- Upper body of a bench microcentrifuge; 10,000 a year.
- Sizes in mm. Datum: bench z 0, rotor axis, front −y.
- Loaded rotor: sweeps radius 58 down to z 62, 65 above z 86. Its hub's flange, 47 across, ends at z 74.
- Drive: on three gel mounts, bore 7, squeezed to 8.5, tops at z 69.2, radius 25.5.
- Lid: rim radius 84 to 85, at z 74 in front, 58 beside, 60 behind; pin 3 thick at y 95, z 66; tongue 13 × 2.5 at y −81; magnet at radius 82.5, 61° left of front.
- Base: oval 174 × 186 at z 6, four posts at radius 81.
- Latch guide at z 41, control board at 36.5.
- Front: knob at z 31, button at 57.5.
- Rear: inlet 47.5 × 27.5 at z 30, snaps into a 2 panel.
- Mains inside; 30 ml may leak; ethanol wipes; 50 N on the lid either way.

Skin, bowl and motor tower are one moulding, so no joint under the rotor can leak onto the mains. The supply inside calls for a flame-retardant grade, here PC-ABS. At 10,000 a year a mould with slides for knob, button, inlet and hinge holes pays. The skin leans in by 3° at the sides and 9° in front, so it draws freely.

The bowl's floor is at z 56, about 6 mm below the tubes. Its ring of π(68² − 38.5²) ≈ 9,900 mm² holds 30 ml some 4 mm deep, allowing for its round corners. The motor's opening has a lip 17.5 mm above that floor, under the hub's flange. The tongue's slot sits at the shoulder's crest, so spills run away from it.

Sleeves 8.5 mm long pass through the gel mounts and stop their washers, so the squeeze doesn't depend on how hard the screws are tightened.

Walls are 2.3 mm, and 2 mm at the back to suit the inlet's snaps. The hinge uprights are hollow, and the pin crosses two walls in each.

CAD program (build123d, mm):

```python
"""Housing."""

import functools
import math
from build123d import *

WALL, DRAFT = 2.3, 0.6
CORNER = 1.2  # radius of the inside corners
SKIRT_Z, SKIRT_X, SKIRT_Y = 7, 90, 96  # the oval lower edge
LEAN_X, LEAN_Y = 3, 9
WAVE_Z, WAVE_TILT, CREST, CREST_W = 56, 3.5, 21.5, 28  # the shoulder that the lid shuts on
BEVEL = 2.5
COLLAR_R, COLLAR_Z = 78, 81
BOWL_R, BOWL_Z = 70, 56
TOWER_R, TOWER_Z, THROAT_R = 37.5, 71.5, 17.5
REAR_X, REAR_Y, DECK_Z, PANEL = 31, 101.5, 59, 2  # flat back for the inlet
UPRIGHT_X, UPRIGHT_Y, UPRIGHT_Z = 20, 89, 70.5
INLET_Z, INLET_CUT = 30, (27.5, 47.5)
BOSS_D = 6.5
PILOT = 2.3
POST_R, POST_Z = 81, 44
DOME = [(85.4, 56), (83.8, 74), (81.8, 86), (77.5, 99), (71.5, 109), (64.5, 116.5), (52.5, 124.5), (39, 129.8), (20, 133.8), (0, 135)]
PIN_Y = 95
PIN_Z = 66
PIN_HOLE = 3.05
STOP_Y = 97.4
STOP_Z = 51.5
TONGUE_Y = -79.7
TONGUE_W = 13
TONGUE_T = 2.5
HEAD_W, HEAD_Z = 11, 77.5  # the collar's window, whose roof keeps the latch's head down
SENSOR_AT = -61
MAGNET_R = 82.5
HALL_D = 4
HALL_Z = 56.4
SOCKET_Z = 49
BUTTON_Z, BUTTON_H, BUTTON_ARCH, BUTTON_SWEEP = 57.5, 6, 28, 34
BUTTON_BACK = -83
PLAY = 0.2
GUIDE_Z = 41
GUIDE_BACK = -43
KEEL_Z = 52.5
GUIDE_SCREWS = [(-11, -61), (10.5, -50)]
KNOB_Y = -89.5
KNOB_Z = 31
CUP_L = 10.5
RING_R = 15.5
CUP_R = 14.2
STANDOFF = 1.5
STEMS, PLUG_AT = [(-3, 0), (3, 0)], (0, -8)
LEAD_AT, LEAD_SLOT = (0, 4.2), (5, 2.2)  # passes the display's flat lead, 3 wide with a bare end
RIBS = [360 / 32 * (k + 0.5) for k in range(32)]
POSTS = [RIBS[k] for k in (4, 11, 20, 27)]  # bearings of the base's four screw posts; its ribs stand at the others
BOARD_Z = 36.5
BOARD_SCREWS = [(-31, -39), (-56, -25), (-52, 32), (-31, 32)]  # on the board, which hangs with its parts and plugs toward the base
PLATE_T = 1.5
MOUNT_R = 25.5
MOUNT_BORE = 7
MOUNT_ABOVE = 2
MOUNT_BELOW = 5
UP = (Align.CENTER, Align.CENTER, Align.MIN)
MOTOR_Z = TOWER_Z - WALL - MOUNT_ABOVE - PLATE_T
MOUNT_Z = MOTOR_Z - MOUNT_BELOW


def tan(degrees):
    return math.tan(math.radians(degrees))


def oval(bearing, x, y, z=0):
    return Vector(x * math.sin(math.radians(bearing)), -y * math.cos(math.radians(bearing)), z)


def wave(bearing):
    return WAVE_Z - WAVE_TILT * math.cos(math.radians(bearing)) + CREST / (1 + (bearing / CREST_W) ** 2)


KNOB = Plane((0, KNOB_Y, KNOB_Z), x_dir=(1, 0, 0), z_dir=(0, -1, 0))
BUTTON = Plane((0, BUTTON_BACK, BUTTON_Z), x_dir=(1, 0, 0), z_dir=(0, -1, 0))
INLET = Plane((0, REAR_Y - (INLET_Z - SKIRT_Z) * tan(1), INLET_Z), x_dir=(0, -tan(1), 1), z_dir=(0, 1, tan(1)))
HINGE = Plane((0, PIN_Y, PIN_Z), x_dir=(0, 1, 0), z_dir=(1, 0, 0))
SENSOR = Rot(0, 0, SENSOR_AT) * Pos(0, -MAGNET_R)
BOARD_BOSSES = [Pos(x, -y) for x, y in BOARD_SCREWS]
POST_PLACES = [Pos(oval(a, POST_R, POST_R)) for a in POSTS]
MOUNTS = [Pos(oval(a, MOUNT_R, MOUNT_R)) for a in (60, 180, 300)]


def turned(*points):
    """A solid of revolution about z through the points (r, z); (r, z, radius) rounds that corner."""
    with BuildPart() as body:
        with BuildSketch(Plane.XZ) as profile:
            Polygon(*[p[:2] for p in points], align=None)
            for r, z, radius in [p for p in points if len(p) == 3]:
                fillet(profile.vertices().sort_by_distance((r, z, 0))[0], radius)
        revolve()
    return body.part


def block(x0, x1, y0, y1, z0, z1, draft=0):
    """A box that narrows by its draft from z0 toward z1."""
    with BuildPart() as body:
        with BuildSketch(Plane.XY.offset(z0)), Locations(((x0 + x1) / 2, (y0 + y1) / 2)):
            Rectangle(x1 - x0, y1 - y0)
        extrude(amount=z1 - z0, taper=draft)
    return body.part


def edge_near(body, point):
    return min(body.edges(), key=lambda edge: edge.distance_to(point))


def ringed(*rings):
    """A ruled solid through closed rings, each a function from the bearing to a point."""
    curves = [Edge.make_spline([ring(7.5 * k - 180) for k in range(48)], periodic=True, parameters=list(range(49))) for ring in rings]
    return Solid.make_loft([Wire([c]) for c in curves], ruled=True)


def skirt(inset, bottom):
    """The leaning oval wall with its wavy shoulder, bevelled outside and rounded inside."""
    def wall(a, z):
        return oval(a, SKIRT_X - inset - (z - SKIRT_Z) * tan(LEAN_X), SKIRT_Y - inset - (z - SKIRT_Z) * tan(LEAN_Y), z)

    def edge(a):
        (r0, z0), (r1, z1) = DOME[:2]
        r = r0 + (r1 - r0) * (wave(a) - z0) / (z1 - z0)
        return oval(a, r, r, wave(a))

    brow = [lambda a: wall(a, wave(a) - inset)] if inset else [lambda a: wall(a, wave(a) - BEVEL), edge]
    body = ringed(lambda a: wall(a, bottom), *brow, lambda a: oval(a, 74, 74, wave(a) - inset), lambda a: oval(a, 73, 73, POST_Z + 2))
    return body.fillet(CORNER + 0.6, [edge_near(body, brow[0](90))]) if inset else body


def bowl(inset):
    """Motor tower, bowl and collar."""
    top, floor, tower, lip = COLLAR_Z - inset, BOWL_Z - inset, TOWER_Z - inset, CORNER if inset else 1
    return turned((0, tower), (TOWER_R - inset, tower, 6 - inset), (TOWER_R + 1 - inset, floor, 2 + inset),
                  (BOWL_R - 2 + inset, floor, 10 + inset), (BOWL_R + inset, top, lip), (COLLAR_R - inset, top, lip),
                  (COLLAR_R - inset + (top - POST_Z) * tan(3), POST_Z), (0, POST_Z))


def back(inset, bottom):
    """The flat back with its deck, the lid's stop and the two hinge uprights."""
    x, y = REAR_X - inset + (SKIRT_Z - bottom) * tan(1), REAR_Y - inset + (SKIRT_Z - bottom) * tan(1)
    with BuildPart() as body:
        add(block(-x, x, 72.5, y, bottom, UPRIGHT_Z - inset, 1))
        add(block(-50, 50, 60, UPRIGHT_Y + inset, DECK_Z - inset, 80, -1), mode=Mode.SUBTRACT)
        fillet(body.edges().filter_by(Axis.X).group_by(Axis.Z)[-1], 3 - inset)
        add(block(-UPRIGHT_X - inset, UPRIGHT_X + inset, 60, 110, DECK_Z - inset, 80, -1), mode=Mode.SUBTRACT)
        step = (DECK_Z - STOP_Z) * tan(1)
        add(block(-UPRIGHT_X - inset + step, UPRIGHT_X + inset - step, STOP_Y - inset + step, 110, STOP_Z - inset, DECK_Z - inset, -1), mode=Mode.SUBTRACT)
        if inset:
            fillet(body.edges().filter_by(lambda edge: edge.center().Z > SKIRT_Z and edge.center().Y > COLLAR_R), CORNER - 0.3)
    return body.part


def arch(height):
    """The outline of the release button."""
    with BuildSketch() as outline:
        with BuildLine():
            line = CenterArc((0, -BUTTON_ARCH), BUTTON_ARCH, 90 - BUTTON_SWEEP / 2, BUTTON_SWEEP)
        SlotArc(line, height)
    return outline.sketch


def front_openings():
    """The knob's cup with its holes, and the button's slot."""
    with BuildPart() as cup:
        add(turned((0, 0), (CUP_R, 0, CORNER), (CUP_R + 0.2, CUP_L + 1), (0, CUP_L + 1)))
        with BuildSketch():
            SlotCenterToCenter(6, 4.6)
            with PolarLocations(CUP_R - 0.5, 4, 45):  # these bear the panel board's rim
                Circle(1.3)
        extrude(amount=STANDOFF, mode=Mode.SUBTRACT)
        with Locations(*STEMS):
            Cylinder(1.2, 8)
        with BuildSketch(), Locations(LEAD_AT):
            SlotOverall(*LEAD_SLOT)
        extrude(amount=-4)
        with Locations(PLUG_AT):
            Box(9, 6.5, 8)
    with BuildPart() as slot:
        extrude(arch(BUTTON_H + 3 * PLAY), 10)
    return [KNOB.location * cup.part, BUTTON.location * slot.part]


def latch_slots():
    """At the crest of the shoulder, from which spills run away: the slot that guides the lid's tongue, and the collar's window."""
    x, under = TONGUE_W / 2 + 0.5, wave(0) - WALL - 1
    return block(-x, x, TONGUE_Y - TONGUE_T - 0.4, TONGUE_Y + 0.6, under, wave(0) + 0.5, 3) + block(-HEAD_W / 2, HEAD_W / 2, TONGUE_Y, -73.3, under, HEAD_Z, 3)


def inlet_opening(reach=5):
    with BuildPart() as opening:
        with BuildSketch(Plane(INLET.offset(-PANEL - 1.5).origin, x_dir=(0, 0, 1), z_dir=(0, 1, 0))):
            RectangleRounded(*INLET_CUT, 2)
        extrude(amount=reach)
    return opening.part


def pilot(d, depth):
    """A cored blind hole, from its mouth upward."""
    return turned((0, 0), (d / 2 + 0.05, 0), (d / 2 + 0.05 - depth * tan(DRAFT), depth), (0, depth))


@functools.cache
def make_housing():
    floor, ceiling, shoulder = BOWL_Z - 0.4, TOWER_Z - WALL, wave(SENSOR_AT)
    bosses = [(p, POST_Z, shoulder - 0.3) for p in POST_PLACES]
    bosses += [(Pos(p), GUIDE_Z, floor) for p in GUIDE_SCREWS] + [(p, BOARD_Z, floor) for p in BOARD_BOSSES]
    with BuildPart() as fittings:
        add(KNOB.location * turned((0, -3), (RING_R + 2.3, -3), (RING_R + 0.3, CUP_L), (0, CUP_L)))  # the knob's boss
        split(bisect_by=Plane(KNOB.offset(-2).origin, z_dir=(0, -1, tan(DRAFT))))
        add(turned((0, ceiling + 1), (THROAT_R + 4, ceiling + 1), (THROAT_R + 4, TOWER_Z), (THROAT_R + 2, TOWER_Z, CORNER), (THROAT_R + 1.8, TOWER_Z + 2), (0, TOWER_Z + 2)))  # keeps spills out
        for place, z, top in bosses:
            add(place * turned((0, z), (BOSS_D / 2 - 0.2, z), (BOSS_D / 2, top), (0, top)))
        with Locations(*[p * Pos(0, 0, MOUNT_Z) for p in MOUNTS]):  # sleeves through the gel mounts
            Cone(MOUNT_BORE / 2 - 0.07, MOUNT_BORE / 2, ceiling + 1 - MOUNT_Z, align=UP)
        add(block(-0.8, 0.8, -63, GUIDE_BACK - 1, KEEL_Z, floor, -DRAFT))  # keeps the latch down
        add(SENSOR * block(-3.3, 3.3, -4, 3.3, SOCKET_Z, shoulder - 1.8, -DRAFT))  # holds the lid sensor under the closed shoulder
    with BuildPart() as holes:
        with Locations((0, 0, ceiling - 1)):
            Cone(THROAT_R, THROAT_R + 0.1, 6, align=UP)
        for place, z, top in bosses + [(p, MOUNT_Z, TOWER_Z + 0.5) for p in MOUNTS]:
            add(place * Pos(0, 0, z) * pilot(PILOT, top - z - 1.7))
        with Locations(HINGE):
            Cylinder(PIN_HOLE / 2, 2 * REAR_X)
        add(SENSOR * Pos(0, 0, SOCKET_Z) * pilot(HALL_D + PLAY, HALL_Z - SOCKET_Z))
        add([*front_openings(), latch_slots(), inlet_opening()])
    with BuildPart() as housing:
        add([skirt(0, SKIRT_Z), bowl(0)])
        fillet(edge_near(housing, oval(45, COLLAR_R, COLLAR_R, wave(45))), CORNER)
        add(back(0, SKIRT_Z))
        fillet(housing.edges(Select.NEW).filter_by(lambda edge: abs(edge.center().X) > REAR_X - 1.5 and SKIRT_Z + 1 < edge.center().Z < DECK_Z - 0.1), CORNER)
        add([skirt(WALL, 0), bowl(WALL), back(PANEL, 0)], mode=Mode.SUBTRACT)
        add(fittings.part)
        fillet(edge_near(housing, (0, KNOB_Y, KNOB_Z + RING_R + 2)), CORNER)
        add(holes.part, mode=Mode.SUBTRACT)
    return housing.part


result = make_housing()
```
